The front half of a toy robot's upper arm carries the elbow. Datum: the elbow axis at the arm's middle; x along it, y back, z up.
- Elbow axle: 8 mm journals, shoulders at x +-9.9, and between them a 10.2 mm body with a notched wheel, 17 mm across and 3.4 mm wide, at its middle.
- Spring leaf, 20 x 8 x 1 mm, lying along x above the wheel, underside at z 8.8, pushed up with 10 N.
- Forearm: cheeks 24.6 mm apart, with a 25.6 mm round clearance about the axis. Hanging straight, its 1.8 mm top wall has its underside at z -11.3, forward of y -8. Bent 90 degrees forward, its front rises to about z 20.
- The arm must stop at straight against 1.5 N m, without prying the forearm open.
- Shoulder armour holds it in a rounded pocket 38.5 x 34.5 mm, z 7 to 37.4, with 4 mm pegs at x +-8, z 31.
- Back half: a 5.4 mm socket at x 0, z 24.
- 120,000 a year, for left and right arms.

The end stop at straight is the hard part, since it must not wedge the forearm's halves apart. A lug under the knuckle reaches inside the forearm, and the forearm's top wall lands on it from above. About 14 mm from the axis, 1.5 N m becomes 107 N, pressing along the arm. The lug is 20 mm wide, and two 1.3 mm ribs tie it into the knuckle. It still needs a test.

- The knuckle is 25 mm across and 24 wide. Its end walls carry the journals in 8.3 mm half bores.
- Ledges hold the leaf at its ends and leave 17.6 mm free to bend.
- The sleeve fills the armour's pocket with 0.25 mm to spare, and two holes take the pegs.
- Its front lip ends between z 20 and 22, to clear the bent forearm.

It is moulded in ABS with 1.8 mm walls, drawn forward. It has a cored screw post and is symmetrical, so one mould serves both arms.

The model, in build123d:

```python
"""Upper arm front."""

import math
from functools import cache
from build123d import *

X, Y, Z = Vector(1, 0, 0), Vector(0, 1, 0), Vector(0, 0, 1)
FRONT = -Y
BACK = Y
FAR = 400
WALL, THIN_WALL, RIB = 1.8, 1.5, 1.3
DRAFT, RIB_DRAFT, PIN_DRAFT = 1.0, 0.6, 0.55
RUN = 0.15
SEAT = 0.1
SCREW = dict(d=2.6, length=8, head=4.9, pilot=2.08, post=5.2, clear=2.9, well=5.5, tube=8, floor=2)
SPIGOT, PEG = 1.2, 4  # a post enters the other half's tube so far; the armour's pegs, which aren't cemented


def both(half):
    """A whole outline from the half of it that lies on the plus side."""
    return [*half, *((-u, *rest) for u, *rest in reversed(half) if u)]


SLEEVE = [(5, -19, 19, -17, 17), (42, -19, 19, -17, 17)]
SLEEVE_ENDS = [(-24, 21.7), (-9, 20), (-1, 13), (24, 14), (24, 36.6), (0, 37), (-24, 36.6)]  # the front lip is shorter, to clear the bent forearm
KNUCKLE_R = 12.5
KNUCKLE_HALF = 12
FOREARM_TOP = -9.5
ARM_NECK = dict(x=(-KNUCKLE_HALF, KNUCKLE_HALF), y=(FOREARM_TOP + 0.1, KNUCKLE_R - 0.1), z=(0, 28))
LEAF = 20
ELBOW_LEAF_WIDTH = 8
LEAF_THICK = 1
LEAF_REST = 1.2
RIDGE = 0.9
NOTCH = 0.5
PRELOAD = 0.1
SLEEVE_PEGS = [(-8, 31), (8, 31)]
ELBOW_WHEEL = 8.5
ELBOW_JOURNAL = 8
ELBOW_STOP = dict(front=both([(10, FOREARM_TOP - WALL - 0.05), (10, -16), (8.5, -17)]), y=(-15.5, 5))  # the straight forearm's top wall lands on this lug under the knuckle
STOP_RIB_X, STOP_RIB_Z = 3.5, (-18, -5.6)  # two ribs tie the lug into the knuckle
UPPER_ARM_SCREWS = [(0, 0, 24)]


def tan(degrees):
    return math.tan(math.radians(degrees))


def inset(corners, by):
    """An outline moved inward; by is one distance, or one for each side."""
    points = [complex(*c[:2]) for c in corners]
    count = len(points)
    by = by if isinstance(by, list) else [by] * count
    turn = 1 if sum((points[k - 1].conjugate() * points[k]).imag for k in range(count)) > 0 else -1
    moved = []
    for k, (point, corner) in enumerate(zip(points, corners)):
        a, b = (d / abs(d) for d in (point - points[k - 1], points[(k + 1) % count] - point))
        bend = (a.conjugate() * b).imag
        shift = (b * by[k - 1] - a * by[k]) * turn / bend if abs(bend) > 1e-9 else a * 1j * turn * by[k]
        radius = max(corner[2] - by[k] * turn * math.copysign(1, bend), 0.3) if len(corner) > 2 and corner[2] else 0
        moved.append(((point + shift).real, (point + shift).imag, radius))
    return moved


def outline(corners, place):
    """A closed wire through corners (u, v, radius); place(u, v) gives the point in space."""
    points, edges, ends = [complex(*c[:2]) for c in corners], [], []
    at = lambda p: place(p.real, p.imag)
    for k, (point, corner) in enumerate(zip(points, corners)):
        a, b = (d / abs(d) for d in (points[k - 1] - point, points[(k + 1) % len(points)] - point))
        radius, half = corner[2] if len(corner) > 2 else 0, math.acos(max(-1, (a.conjugate() * b).real)) / 2
        reach = radius / math.tan(half)
        ends.append((point + a * reach, point + (a + b) / abs(a + b) * radius * (1 / math.sin(half) - 1) if radius else None, point + b * reach))
    for k, (start, middle, end) in enumerate(ends):
        edges.append(Edge.make_line(at(ends[k - 1][2]), at(start)))
        if middle is not None:
            edges.append(Edge.make_three_point_arc(at(start), at(middle), at(end)))
    return Wire(edges)


def across(axis, level):
    """Places an outline square to an axis: side outlines along X, front outlines along Y, plans along Z."""
    return lambda u, v: Vector(level, u, v) if axis.X else Vector(u, level, v) if axis.Y else Vector(u, v, level)


def prism(corners, axis, start, end, draft=0):
    """An outline extruded from start to end along an axis, narrowing toward end by the draft."""
    if not draft:
        return Solid.extrude(Face(outline(corners, across(axis, start))), across(axis, end - start)(0, 0))
    return Solid.make_loft([outline(inset(corners, by), across(axis, level)) for by, level in ((0, start), (tan(draft) * abs(end - start), end))], True)


def box(u0, u1, v0, v1, radius=0):
    return [(u0, v0, radius), (u1, v0, radius), (u1, v1, radius), (u0, v1, radius)]


def strip(points, width):
    """The outline of a line of that width through points."""
    ways = [complex(*b) - complex(*a) for a, b in zip(points, points[1:])]
    ways = [w / abs(w) for w in (ways[0], *ways, ways[-1])]
    shifts = [(a + b) * 1j / (1 + (a.conjugate() * b).real) * width / 2 for a, b in zip(ways, ways[1:])]
    rim = [complex(*p) + s for p, s in zip(points, shifts)] + [complex(*p) - s for p, s in zip(points, shifts)][::-1]
    return [(p.real, p.imag) for p in rim]


def block(grow=0, pull=Y, draft=DRAFT, parting=0, front=(), side=(), plan=(), x=(), y=(), z=(), cuts=()):
    """A faceted block inside its convex outlines and limits, less corners cut through three points.
    Faces along the pull lean in from the parting plane by the draft; grow moves every face outward."""
    planes = [(axis * way, limit * way) for axis, limits in ((X, x), (Y, y), (Z, z)) for way, limit in zip((-1, 1), limits)]
    for corners, axis in ((front, Y), (side, X), (plan, Z)):
        points = [across(axis, 0)(*c[:2]) for c in corners]
        for a, b in zip(points, points[1:] + points[:1]):
            normal = (b - a).cross(axis).normalized()
            normal *= 1 if sum(normal.dot(p - a) for p in points) < 0 else -1
            planes.append((normal, normal.dot(a)))
    for a, b, c in (map(Vector, cut) for cut in cuts):
        normal = (b - a).cross(c - a).normalized()
        normal *= math.copysign(1, normal.X * a.X)
        planes.append((normal, normal.dot(a)))
    walls = {}
    for normal, reach in planes:
        for lean in (tan(draft), -tan(draft)) if abs(normal.dot(pull)) < 1e-6 else (0,):
            key = tuple(round(c, 14) + 0 for c in normal + pull * lean)
            walls[key] = min(walls.get(key, math.inf), reach + grow + lean * parting)
    faces = []
    for normal, reach in walls.items():
        plane = Plane(Vector(normal) * (reach / Vector(normal).length ** 2), z_dir=normal)
        rim = [tuple(plane.from_local_coords((u * 3 * FAR, v * 3 * FAR))) for u, v in ((-1, -1), (1, -1), (1, 1), (-1, 1))]
        for other, limit in walls.items():
            if other != normal:
                over, kept = [sum(a * b for a, b in zip(p, other)) - limit for p in rim], []
                for k, point in enumerate(rim):
                    if over[k - 1] * over[k] < 0:
                        kept.append(tuple(a + (b - a) * over[k - 1] / (over[k - 1] - over[k]) for a, b in zip(rim[k - 1], point)))
                    kept += [point] * (over[k] <= 0)
                rim = [p for k, p in enumerate(kept) if math.dist(p, kept[k - 1]) > 1e-6]
        if len(rim) > 2:
            faces.append(Face(Wire.make_polygon(rim)))
    return Solid(Shell(faces))


def turned(profile, at=(0, 0, 0), axis=Z, grow=0):
    """A profile of (radius, height, corner radius) revolved about an axis."""
    corners = inset([(0, profile[0][1]), *profile, (0, profile[-1][1])], [-grow] * (len(profile) + 1) + [0])
    spoke = Plane((0, 0, 0), z_dir=axis).x_dir.rotate(Axis((0, 0, 0), axis), 37)
    return Solid.revolve(Face(outline(corners, lambda r, h: Vector(at) + spoke * max(r, 0) + axis * h)), 360, Axis(at, axis))


def rod(diameter, at, axis, start, end, draft=0):
    """A round pin from start to end along an axis through at, narrowing toward end by the draft."""
    return turned([(diameter / 2, start), (diameter / 2 - tan(draft) * abs(end - start), end)], at, axis)


def swell(rows, axis, fullness, grow=0):
    """A smooth loft through rows (level, u0, u1, v0, v1, v of the widest line); fullness 2 is an ellipse, 4 nearly square, a pair is (above, below)."""
    wires = []
    for level, u0, u1, v0, v1, *widest in rows:
        middle, points = widest[0] if widest else 0, []
        for k in range(16):
            c, s = math.cos((k + 2) * math.pi / 8), math.sin((k + 2) * math.pi / 8)
            power = fullness[s < 0] if isinstance(fullness, tuple) else fullness
            size = (abs(c) ** power + abs(s) ** power) ** (-1 / power)
            points.append(across(axis, level)((u0 + u1) / 2 + c * size * ((u1 - u0) / 2 + grow), middle + s * size * ((v1 - middle if s > 0 else middle - v0) + grow)))
        wires.append(Wire([Edge.make_spline(points, periodic=True, parameters=list(range(17)))]))
    return Solid.make_loft(wires)


def one(*shapes):
    """Shapes fused into one."""
    fused = shapes[0].fuse(*shapes[1:]) if shapes[1:] else shapes[0]
    return Compound(list(fused)) if isinstance(fused, list) else fused


def common(a, b):
    """What two shapes share."""
    shared = a.intersect(b)
    return one(*[s for part in (shared if isinstance(shared, list) else [shared]) for s in part.solids()])


def pair(shape):
    return [shape, shape.mirror(Plane.YZ)]


def meeting(shape, at, way):
    """How far it is from a point to a shape's surface along a direction."""
    return min(d for point, _ in shape.find_intersection_points(Axis(at, way)) if (d := (point - Vector(at)).dot(way)) > 0)


def wells(spots, entry, size=SCREW, more=0):
    """The holes down which the screws are driven."""
    return [rod(size["well"] + 2 * more, spot, entry, size["floor"] - 3 * more, 60, -RIB_DRAFT) for spot in spots]


def hollow(skin, side, wall=WALL, trim=(), marks=(), ribs=(), ways=(), screws=(), entry=BACK, size=SCREW):
    """The half shell on one side of a skin's parting plane: raised trim and sunk marks outside, ribs and screw bosses inside, ways through it."""
    room = skin(-wall).cut(*ribs) if ribs else skin(-wall)
    with BuildPart() as shell:
        add(skin())
        for features, mode in ((trim, Mode.ADD), (marks, Mode.SUBTRACT), ([room], Mode.SUBTRACT)):
            if features:
                add([solid for feature in features for solid in feature.solids()], mode=mode)
        add(Solid.make_cylinder(2 * FAR, FAR, Plane((0, 0, 0), z_dir=-side)), mode=Mode.SUBTRACT)
        if ways:
            add([solid for way in ways for solid in way.solids()], mode=Mode.SUBTRACT)
        if screws and side == entry:  # tubes that take the heads, each with a socket for its post
            add([common(rod(size["tube"], spot, side, -SPIGOT, 70, -RIB_DRAFT), skin(-wall / 2)) for spot in screws])
            add([*wells(screws, entry, size), *(rod(d, spot, side, -3, end) for spot in screws for d, end in ((size["clear"], 3), (size["post"] + 2 * SEAT, 0)))], mode=Mode.SUBTRACT)
        elif screws:  # posts, cored down to the wall
            add([common(rod(size["post"], spot, side, 0, 70, -RIB_DRAFT), skin(-wall / 2)) for spot in screws])
            add([pilot(spot, side, min(meeting(skin(-wall), spot, side) - 0.5, 10.5 * size["pilot"]), size) for spot in screws], mode=Mode.SUBTRACT)
    return shell.part


def pilot(at, way, depth, size=SCREW):
    """The hole for a thread-forming screw, with its lead-in."""
    return turned([(size["pilot"] / 2 + 0.6, -0.3), (size["pilot"] / 2, 0.3), (size["pilot"] / 2 - tan(PIN_DRAFT) * depth, depth)], at, way)


def rib(corners, side, start=0):
    """A rib or post that stands on a half shell's wall and narrows toward start, where it has this outline."""
    way = sum(side)
    return prism(corners, side * way, way * start, way * 70, -RIB_DRAFT)


def relief(skin, outlines, side, height):
    """Panels that follow a skin: raised, or sunk if the height is negative."""
    way = sum(side)
    cutters = one(*(prism(corners, side * way, 0, way * 90) for corners in outlines))
    return common(cutters, skin(height)) if height > 0 else cutters - skin(height)


def mirrored(outlines):
    return [*outlines, *([(-u, *rest) for u, *rest in corners] for corners in outlines)]


def leaf_level(wheel):
    """How far from a detent wheel's axis the leaf's face lies."""
    return wheel - NOTCH + RIDGE - PRELOAD


def along_y(x, z):
    return (x, 0, z)


def barrel(radius, half, grow=0):
    """A knuckle about the elbow axis, its ends drafted."""
    return common(rod(2 * (radius + grow), (0, 0, 0), X, -half - 3, half + 3), block(grow, x=(-half, half), y=(-20, 20), z=(-20, 20)))


@cache
def upper_arm_skin(grow=0):
    sleeve = common(swell(SLEEVE, Z, 2.6, grow), prism(inset(SLEEVE_ENDS, -grow), X, -30, 30))
    return one(sleeve, barrel(KNUCKLE_R, KNUCKLE_HALF, grow), block(grow, **ARM_NECK))


ELBOW_LEAF_Z = leaf_level(ELBOW_WHEEL)


def upper_arm_ways():
    return [rod(ELBOW_JOURNAL + 2 * RUN, (0, 0, 0), X, -15, 15)]


side = FRONT

ledges = [rib(box(s * (LEAF / 2 - LEAF_REST), s * KNUCKLE_HALF, ELBOW_LEAF_Z - 1.3, ELBOW_LEAF_Z + LEAF_THICK + 1.3), side) for s in (1, -1)]
stop_ribs = pair(rib(box(STOP_RIB_X - RIB / 2, STOP_RIB_X + RIB / 2, *STOP_RIB_Z), side)) * (side == FRONT)
marks = [relief(upper_arm_skin, mirrored([strip([(7.5, 22.5), (9.5, 26.5)], 0.9)]), side, -0.4)] * (side == FRONT)
with BuildPart() as arm:
    add(hollow(upper_arm_skin, side, marks=marks, ribs=ledges + stop_ribs, ways=upper_arm_ways(), screws=UPPER_ARM_SCREWS))
    if side == FRONT:
        add(hollow(lambda grow=0: block(grow, **ELBOW_STOP), side, THIN_WALL, ribs=stop_ribs))
    add(prism(box(-LEAF / 2 - SEAT, LEAF / 2 + SEAT, ELBOW_LEAF_Z - SEAT, ELBOW_LEAF_Z + LEAF_THICK), Y, -ELBOW_LEAF_WIDTH / 2 - SEAT, ELBOW_LEAF_WIDTH / 2 + SEAT), mode=Mode.SUBTRACT)
    add([rod(PEG + 0.25, along_y(x, z), side, 10, 20) for x, z in SLEEVE_PEGS], mode=Mode.SUBTRACT)

result = arm.part
```
